- Carries the blind end of a valve's worm shaft and swings the worm in and out of mesh. Datum: its bore in the gear housing; x outwards from the valve's middle.
- **Housing:** 28 mm bore out to x 36, grease inside, hosed down outside. Two 5.3 mm lock holes in that face: one 19 mm towards the gear and 2 mm up, the other 135° further round.
- **Cover:** sits on the housing, from 19.3 mm above the axis. Its side, left as cast, is also at x 36.
- **Worm:** 12 mm shaft to x 34, thrust washer to x 16. In mesh it lies 2.3 mm towards the gear and 2.3 mm up. It clears the teeth after 4.9 mm.
- **Key:** 8 mm wide at x 24.5, flat underside 11.3 mm above the axis. It must hold this part endways and end its swing.
- **Lock pin:** 6.9 mm collar, 4 mm stem, spring behind; pulls out 4 mm.
- **Lever:** 6.35 mm rod, upright at x 44.5.
- **Loads:** 2.1 kN along the shaft, 0.77 kN away from the gear, 0.51 kN up or down.
- 3,000 a year.

The worm's place in mesh fixes the shaft hole: 2.3 mm forward and 2.3 mm up, so 3.25 mm off centre. After 135° the hole lies straight behind the axis, and the worm has moved 2.3 + 3.25 = 5.55 mm, enough to clear the teeth. Starting off dead centre, it begins to withdraw as soon as the lever moves.

For the same reason the gear tries to turn it back, with up to (0.77 + 0.51) kN × 2.3 mm = 2.9 Nm. The lock pin, 19 mm out on an arm, holds that with about 150 N.

Such loads are light, so free-cutting steel does. Body and arm are turned and milled from one 54 mm bar.

- **Key groove:** runs part of the way round the body and ends in two flats. The key's sides take the thrust, and its flat underside stops the swing.
- **Shaft hole:** blind, so the only seal is an O-ring around the body, near the outer face.
- **Arm:** has a 7 mm pocket for pin and spring. The rod's hole beside it has an M4 thread for a clamping screw.

The model, in build123d:

```python
"""Lock eccentric. The origin is on the bore's axis at the valve's middle; z is the brief's x, outwards, x points towards the gear and y up."""

from collections import namedtuple
from math import acos, atan2, ceil, cos, hypot, pi, radians, sin, tan
from build123d import *

UP = (0, 0, 1)
DOWN = (0, 0, -1)
FRONT = (0, -1, 0)
SIDES = (-1, 1)
CUT, KEEP = Mode.SUBTRACT, Mode.INTERSECT
Holes = namedtuple("Holes", "kind d depth way places")  # kind: drill, flat, ream, bore, tap, port (tapped, with a flat floor), or lead (the cone that leads a seal into a bore)
G18, G14, GLAND = 9.73, 13.16, 20
PITCH = {3: 0.5, 4: 0.7, 5: 0.8, 6: 1, 8: 1.25, G18: 0.907, G14: 1.337, GLAND: 1.5}
PLAY = 0.05
RING_GROOVE = 2.15
LEAD_IN, LEAD_SLOPE = 0.9, tan(radians(30))
CASE_PLAN = [(39, -42), (49, 6), (36, 16), (36, 65)]  # right half
CASE_SIDE = CASE_PLAN[3][0]
CASE_TOP = 51
WORM_L = 30
WORM_Z = 34.5
THROW = 2.3
CLUTCH_Z = WORM_Z - THROW
SHAFT_D, ECCENTRIC_D, ECCENTRIC_IN, ECCENTRIC_OUT = 12, 28, WORM_L / 2 + 1.1, 52
KEY_W = 8
KEY_H = 7
KEY_X = 24.5
KEY_PLAY = 0.25
SWING = 135
KEY_Z = CASE_TOP - KEY_H - 0.5
KEY_ROOT = KEY_Z - CLUTCH_Z - KEY_PLAY
LEVER_D = IN / 4
LEVER_X = 44.5
LEVER_ENDS = (-3, 9.5)
LOCK = (19, 2)
LOCK_D = 7
LOCK_ROOM = 14
ARM_R = (15.5, 6.5)
ARM_GAP = 1.6  # the arm passes the cast side of the cover
ECCENTRIC_GROOVES = [(25, 32, RING_GROOVE)]
ECCENTRIC_STEPS = {s: [ECCENTRIC_IN, (ECCENTRIC_D - PLAY, CASE_SIDE + 0.1), *head]
                   for s, head in zip(SIDES, ([(30.5, CASE_SIDE + ARM_GAP), (53, ECCENTRIC_OUT)], [(36, ECCENTRIC_OUT)]))}
ECCENTRIC_HOLES = {s: [Holes("ream", SHAFT_D, deep, UP, [(-s * THROW, THROW, ECCENTRIC_IN)]), Holes("flat", LEVER_D + 0.15, r - end, FRONT, [(0, r, LEVER_X)]),
                       Holes("tap", 4, 6.5, DOWN, [(0, end + 4, ECCENTRIC_OUT)])] for s, deep, r, end in zip(SIDES, (19, 40), (ARM_R[0], 18), LEVER_ENDS)}
ECCENTRIC_HOLES[-1] += [Holes("flat", LOCK_D, LOCK_ROOM, UP, [(*LOCK, CASE_SIDE)]), Holes("drill", 4.1, 3, DOWN, [(*LOCK, ECCENTRIC_OUT)])]
ECCENTRIC_HOLES[1] += [Holes("lead", SHAFT_D, LEAD_IN, UP, ECCENTRIC_HOLES[1][0].places)]


def pilot(h):
    """Diameter and depth of the drill that makes or prepares a hole."""
    if h.kind in ("tap", "port"):
        return round(h.d - PITCH[h.d] + 0.01, 1), h.depth + 1.6 * PITCH[h.d]
    return {"ream": (ceil(2 * h.d - 1) / 2 if h.d > 13 else round(h.d - 0.2, 1), h.depth + 0.6), "bore": (ceil(2 * h.d - 1) / 2, h.depth)}.get(h.kind, (h.d, h.depth))


def drill(table):
    for h in table:
        d, depth = pilot(h)
        point = d / 2 / tan(radians(59)) if h.kind in ("drill", "ream", "tap") else 0
        side = [(d / 2 + depth * LEAD_SLOPE, 0)] if h.kind == "lead" else [(h.d / 2, 0), (h.d / 2, h.depth), (d / 2, h.depth)]
        tool = spun(dict.fromkeys([(0, 0), *side, (d / 2, depth), (0, depth + point)]))
        with Locations(*[Plane(p, z_dir=h.way) for p in h.places]):
            add(tool, mode=CUT)


def rounded(points):
    """A polygon; a third number rounds that corner."""
    with BuildSketch() as sketch:
        with BuildLine():
            Polyline([p[:2] for p in points], close=True)
        make_face()
        for p in points:
            if p[2:]:
                fillet(sketch.vertices().sort_by_distance((*p[:2], 0))[0], p[2])
    return sketch.sketch


def spun(points):
    with BuildPart() as part:
        with BuildSketch(Plane.XZ):
            add(rounded(points))
        revolve()
    return part.part


def contour(steps, edge=0.4):
    """Radius and height along a shaft, from its start and the diameter and end of each step; outer corners are chamfered."""
    points, z, sizes = [], steps[0], [0, *(d for d, _ in steps[1:]), 0]
    for (d, end), before, after in zip(steps[1:], sizes, sizes[2:]):
        points += [(d / 2 - edge, z), (d / 2, z + edge)] if d > before else [(d / 2, z)]
        points += [(d / 2, end - edge), (d / 2 - edge, end)] if d > after else [(d / 2, end)]
        z = end
    return [(0, steps[0]), *points, (0, z)]


def groove(grooves):
    for root, z, width in grooves:
        add(ring(root, root + 12, width, z), mode=CUT)


def ring(bore, outside, height, z=0):
    return spun([(bore / 2, z), (outside / 2, z), (outside / 2, z + height), (bore / 2, z + height)])


def polar(r, angle):
    return Vector(r * cos(angle), r * sin(angle))


def pear(big, small, tip):
    """A circle at the origin and a smaller one at tip, with their tangents."""
    way, spread = atan2(tip[1], tip[0]), acos((big - small) / hypot(*tip))
    with BuildSketch() as sketch:
        with BuildLine():
            back = ThreePointArc(*[polar(big, way + a) for a in (spread, pi, -spread)])
            nose = ThreePointArc(*[Vector(tip) + polar(small, way + a) for a in (-spread, 0, spread)])
            Line(back @ 1, nose @ 0)
            Line(nose @ 1, back @ 0)
        make_face()
    return sketch.sketch


def eccentric(side):
    half = radians(SWING / 2)
    apex = KEY_ROOT / cos(half)
    with BuildPart() as part:
        add(spun(contour(ECCENTRIC_STEPS[side])))
        groove(ECCENTRIC_GROOVES)
        with BuildSketch(Plane.XY.offset(KEY_X)):  # the key's groove runs out in two flats
            Circle(ECCENTRIC_D / 2 + 1)
            add(rounded([(apex, 0, KEY_ROOT), *[(apex - 60 * sin(half), 60 * s * cos(half)) for s in (1, -1)]]), rotation=90 + side * SWING / 2, mode=CUT)
        extrude(amount=(KEY_W + KEY_PLAY) / 2, both=True, mode=CUT)
        drill(ECCENTRIC_HOLES[side])
    return part.part


with BuildPart() as part:
    add(eccentric(-1))
    extrude(pear(*ARM_R, LOCK), ECCENTRIC_OUT, UP, mode=KEEP)

result = part.part
```
